The front bay of our orchard carrier's steel chassis is still open at its lower front, and chains run just behind. Close it for good; nobody needs access there.

Take the underside of the bay's floor as zero. The bay is 334 wide outside, with 2 mm walls and floor. Two upright plates, 1.5 mm thick with their inner faces 65 apart, also end flush at this opening. Above, a 4 mm front plate 340 wide starts at a height of 164. Grass, mud and the odd stone hit the piece at walking pace; it carries none of the vehicle's load. 150 a year, painted together with the chassis.

This is a cover, so it can be thin: a flat 1 mm S355 sheet, laser cut and welded to the chassis of the same steel. The two upright plates behind it divide the span, so the widest free field is only 131 mm.

It measures 340 × 166. The top edge meets the front plate at 164 and has the same width. At the sides it stands 3 mm past the walls, and below 2 mm past the floor. Those margins give a ledge for a fillet weld from outside, and absorb small errors of the folded bay. The corners are rounded by 2 mm. There are no holes or folds.

The part in build123d (millimetres):

```python
"""Front skirt. Shuts the front bay below the front plate. Its y is the height above the ground: the underside of the bay's floor lies at y = 86."""

import math
from build123d import *

SHEET = 2
TUB_X = 167
KEEL_Z = 88  # the top of the bay's floor
SKIRT_Z = 250
GUARD_T = 1


def outline(*corners):
    """A face through corners (x, y), or (x, y, radius) where one is rounded."""
    points, runs = [Vector(c[0], c[1]) for c in corners], []
    for k, corner in enumerate(corners):
        here = points[k]
        if len(corner) < 3:
            runs.append((here,))
            continue
        a, b = (points[k - 1] - here).normalized(), (points[(k + 1) % len(points)] - here).normalized()
        half = math.acos(a.dot(b)) / 2
        runs.append((here + a * (corner[2] / math.tan(half)), here + (a + b).normalized() * corner[2] * (1 / math.sin(half) - 1), here + b * (corner[2] / math.tan(half))))
    edges = []
    for run, following in zip(runs, runs[1:] + runs[:1]):
        if len(run) == 3:
            edges.append(Edge.make_three_point_arc(*run))
        if (following[0] - run[-1]).length > 1e-6:
            edges.append(Edge.make_line(run[-1], following[0]))
    face = Face(Wire(edges))
    return face if face.normal_at().Z > 0 else -face


def rectangle(x0, y0, x1, y1, radius=None):
    return [(x, y, radius) if radius else (x, y) for x, y in ((x0, y0), (x1, y0), (x1, y1), (x0, y1))]


corners = rectangle(-TUB_X - 3, KEEL_Z - SHEET - 2, TUB_X + 3, SKIRT_Z, 2)
thick = GUARD_T
holes = ()

with BuildPart() as piece:
    with BuildSketch():
        add(outline(*corners))
        for x, y, d in holes:
            with Locations((x, y)):
                Circle(d / 2, mode=Mode.SUBTRACT)
    extrude(amount=thick)

result = piece.part
```
